A plastic cover under a treatment head has a side lip that must be drawn in by hand, without tools. This block gives the thumb screw something to hold in.

- It is fixed under a flat ABS panel, with no fastener showing on that panel's outside.
- The cover's lip is 4 mm thick and lies against the block's outer face. It leans inward by 0.3 mm for each millimetre down.
- Datum: the edge where that face meets the panel. The screw's axis meets the face 12 mm below the panel, square to the lip.
- Thumb screw: M6 × 16.
- Load: a hand's pull of about 50 N.
- Free space: 40 mm inward, 30 mm down.
- Two per machine, 200 a year.

ABS bonds to the ABS panel with solvent, so no screw has to come through from outside. A top face of 30 by 25 mm gives 750 mm² of joint. A 50 N pull 12 mm below the joint opens it with at most 50 × 12 / 3,750 = 0.16 MPa.

The outer face is cut to the lip's slope, 7.5 mm over the block's height of 25 mm. The lip then lies flat when the screw is tightened and isn't bent.

The M6 hole is drilled square to that slope. Behind the lip it takes 12 mm of screw, twice the diameter, because plastic threads are weak. They are meant for finger torque only and will wear if a tool is used; a metal insert would cure that at the price of another piece.

The profile is routed from 25 mm plate, so the slope costs no extra setting.

The model, in CadQuery:

```python
"""Latch block. Bonded under the ABS panel, with a face that leans as the cover's lip does."""

import cadquery as cq

PITCH = {3: 0.5, 4: 0.7, 5: 0.8, 6: 1, 8: 1.25, 10: 1.5, 12: 1.75, 16: 2, 20: 2.5}
CREAM_Z = 2047
PAN_LEAN = 0.3
LATCH_BLOCK = (30, 25, 25)
LATCH_AT = (260, 2034)

LATCH_DROP = CREAM_Z - LATCH_AT[1] - 1
WALL = 4
d, length = 6, 16

# Tapped hole, drilled two pitches past the thread
thread_depth = length + 2 * PITCH[d] - WALL
drill_depth = thread_depth + 2 * PITCH[d]

depth, width, height = LATCH_BLOCK
block = (
    cq.Workplane("XZ")
    .polyline([(0, 0), (-depth, 0), (-depth, -height), (-height * PAN_LEAN, -height)])
    .close()
    .extrude(width / 2, both=True)
    .faces(">X")
    .workplane(origin=(-PAN_LEAN * LATCH_DROP, 0, -LATCH_DROP))
    .cboreHole(d - PITCH[d], d, thread_depth, depth=drill_depth)
)

result = block
```
